A robot's camera head hangs on two metal arms between which it tilts. This cover hides the left arm and closes that side of the head. Origin: tilt axis; x outward from the head's middle, y forward, z up.

- Arm: x 92 to 98. A bar from y −64 to 174, z 66 to 102, its lower rear corner cut off from y −64, z 88 to y −51, z 66. Under it a round foot of radius 38 on the axis, whose straight flanks widen to y −51 and 63 at the bar. M3 threads in the bar's ends at x 95, z 94.
- Camera tray: its side lies against the arm's inner face, x 89 to 92, y −38 to 172.5, z 62 to 96.
- Hood: 2 mm sheet, ends at x 87.8. Outside corners (y, z): 197, 180; −62, 196; −94, 141; −56, 60; 197, 60. Hood and cover keep off sun and knocks; the cameras inside have their own sealed case.
- Turret: fixed wall at x 78 beside the foot.
- Trim cap: 64 mm disc over the foot, at x 114. Two 2.9 mm tapping screws, 36 mm apart in y.
- Goes on sideways. Room out to x 145.
- Sun, rain, knocks; no other load.
- 80 a year.

The cover is a shell with a lip, two screw wells and two bosses, some pointing in different directions. A mould would need slides, which 80 a year won't pay for, so it is sintered from PA12 and painted.

The wall is 3 mm. The outside carries on the hood's lines and swells to x 134 at a crease. Round the foot it becomes a cheek of radius 42, which leaves 1 mm between its wall and the arm. The side toward the turret is open, so the cover slides on over the arm, and it starts at x 88, 10 mm clear of the turret's wall.

Along the hood's top and upper back a lip reaches nearly 6 mm in under the sheet, with 0.6 mm of play. Most rain runs over the joint, and the edge can't spring outward. Some rain gets in, since the lip has no seal and ends 26 mm short of the hood's front; the cameras' own case keeps it off them.

One M3 screw at each end goes into the arm's bar, its head sunk in a 6.5 mm well. The wells' inner faces stand 239 mm apart, which leaves 0.5 mm at each end of the arm. At the arm's own 238 mm the cover could jam on it, since sintering can leave that 0.7 mm short (0.3 %) and paint takes a little more. The screws draw the ends in; the floor under each head is 2.5 mm thick. Behind the cheek's face two 8 mm bosses with 2.3 mm holes take the cap's screws.

The model, in CadQuery:

```python
"""Left arm cover, drawn in the robot's frame: x to the right, y forward, z up.

The cover lies at negative x, and the tilt axis at y -62, z 826."""

import math
import cadquery as cq

SHEET = 2
ARM_Y = (-126, 112)
ARM_Z = (892, 928)
HEAD_FLOOR_Z = 886
WALL = 3
TILT_Y = -62
TILT_Z = 826
HEAD_TOP, HEAD_CREASE, HEAD_CORNER = (110, -124, 1022), (100, -156, 967), (134, -100, 946)
HEAD_LOW_Z, HEAD_BROW_Z, HEAD_FRONT_Y, NOTCH_Y = 865, 1006, 135, -118
HEAD_BLOCK = [
    (HEAD_TOP, (0, *HEAD_TOP[1:]), (0, HEAD_FRONT_Y, HEAD_BROW_Z)), (HEAD_TOP, (0, *HEAD_TOP[1:]), HEAD_CREASE),
    (HEAD_CREASE, (0, *HEAD_CREASE[1:]), (0, NOTCH_Y, HEAD_FLOOR_Z)), (HEAD_TOP, HEAD_CREASE, HEAD_CORNER), (HEAD_CREASE, HEAD_CORNER, (115, -105, HEAD_LOW_Z)),
    (HEAD_TOP, HEAD_CORNER, (134, 115, 940)), (HEAD_CORNER, (134, 115, 940), (120, -88, HEAD_LOW_Z)),
    ((0, HEAD_FRONT_Y, 0), (1, HEAD_FRONT_Y, 0), (0, HEAD_FRONT_Y, 1)), ((134, 112, 940), (114, HEAD_FRONT_Y, 940), (106, HEAD_FRONT_Y, HEAD_BROW_Z)),
    ((0, HEAD_FRONT_Y, 890), (1, HEAD_FRONT_Y, 890), (0, 100, HEAD_LOW_Z)), ((0, 0, HEAD_LOW_Z), (1, 0, HEAD_LOW_Z), (0, 1, HEAD_LOW_Z))]
CHEEK_X, CHEEK_R, CHEEK_FRONT_Y = (88, 114), 42, 5
HEAD_SCREW = (95, 920)  # x, z
ARM_PLAY = 0.5  # at each end of the arm, for sintering and paint
FACE_Y = 120
FACE_WALL = 9
CAP_PITCH = 36
CLEARANCE = {3: 3.4, 4: 4.5, 5: 5.5, 6: 6.6, 8: 9}


def block(x, y, z):
    return cq.Workplane("XY").box(x[1] - x[0], y[1] - y[0], z[1] - z[0], centered=False).translate((x[0], y[0], z[0]))


def faceted(facets, inside, wall=0.0):
    """The right half of the solid behind the facets, less a wall."""
    solid = block((0, 350), (-500, 500), (220, 1120))
    for facet in facets:
        a, b, c = (cq.Vector(*point) for point in facet)
        normal = (b - a).cross(c - a).normalized()
        if normal.dot(a - cq.Vector(*inside)) < 0:
            normal = normal * -1
        outside = cq.Workplane(cq.Plane(a - normal * wall, b - a, normal)).rect(4000, 4000).extrude(2000)
        solid = solid.cut(outside)
    return solid


def cheek(x0, x1, wall=0.0):
    """The cheek's outline, less a wall, drawn out from x0 to x1."""
    r = CHEEK_R - wall
    top = HEAD_FLOOR_Z + 2 * wall
    front, back = (CHEEK_FRONT_Y - wall, top), (NOTCH_Y + 1 + wall, top)

    def tangent(point, turn):
        u, v = point[0] - TILT_Y, point[1] - TILT_Z
        t = math.atan2(v, u) + turn * math.acos(r / math.hypot(u, v))
        return TILT_Y + r * math.cos(t), TILT_Z + r * math.sin(t)

    return (
        cq.Workplane("YZ", origin=(x0, 0, 0))
        .moveTo(*front)
        .lineTo(*back)
        .lineTo(*tangent(back, 1))
        .threePointArc((TILT_Y, TILT_Z - r), tangent(front, -1))
        .close()
        .extrude(x1 - x0)
    )


def head_form(wall=0.0):
    hood = faceted(HEAD_BLOCK, (0, 0, 950), wall).cut(block((-10, CHEEK_X[0] + wall), (-200, 200), (800, HEAD_FLOOR_Z + wall)))
    return hood.union(cheek(CHEEK_X[0] + wall, CHEEK_X[1] - wall, wall))


def screw_rod(d, start, end, y, way):
    """A cylinder on the head screw's axis, measured from the frame at y."""
    plane = cq.Plane((HEAD_SCREW[0], y + way * start, HEAD_SCREW[1]), (1, 0, 0), (0, way, 0))
    return cq.Workplane(plane).circle(d / 2).extrude(end - start)


# One side of the head. It slides on over the arm, and its lip goes under the hood.
cover = head_form().cut(head_form(WALL))

# Bosses from just clear of the frame out to the wall, each with a well for its screw's head.
boss_form = head_form(1)
for y, way in zip(ARM_Y, (-1, 1)):
    cover = (
        cover.union(screw_rod(2 * 3 + 5, ARM_PLAY, 30, y, way).intersect(boss_form))
        .cut(screw_rod(CLEARANCE[3], 0, 30, y, way))
        .cut(screw_rod(2 * 3 + 0.5, WALL, 30, y, way))
    )

cover = (
    cover.intersect(block((CHEEK_X[0], 200), (-200, 200), (700, 1100)))
    .cut(cheek(CHEEK_X[0], CHEEK_X[0] + WALL, WALL))
    .cut(block((CHEEK_X[0], CHEEK_X[0] + WALL), (NOTCH_Y + WALL + 1, ARM_Y[1]), (HEAD_FLOOR_Z, ARM_Z[0])))
)

lip = (
    head_form(SHEET + 0.6)
    .intersect(block((CHEEK_X[0] - 6, CHEEK_X[0] + 2), (-200, FACE_Y - FACE_WALL - 2), (ARM_Z[1] + 4, 1100)))
    .cut(head_form(WALL + 2))
)
cover = cover.union(lip)

seats = [(TILT_Y + way * CAP_PITCH / 2, TILT_Z) for way in (-1, 1)]
cover = cover.union(cq.Workplane("YZ", origin=(CHEEK_X[1] - 10, 0, 0)).pushPoints(seats).circle(8 / 2).extrude(9))
cover = cover.cut(cq.Workplane("YZ", origin=(CHEEK_X[1] - 9, 0, 0)).pushPoints(seats).circle(2.3 / 2).extrude(9))

result = cover.mirror("YZ")
```
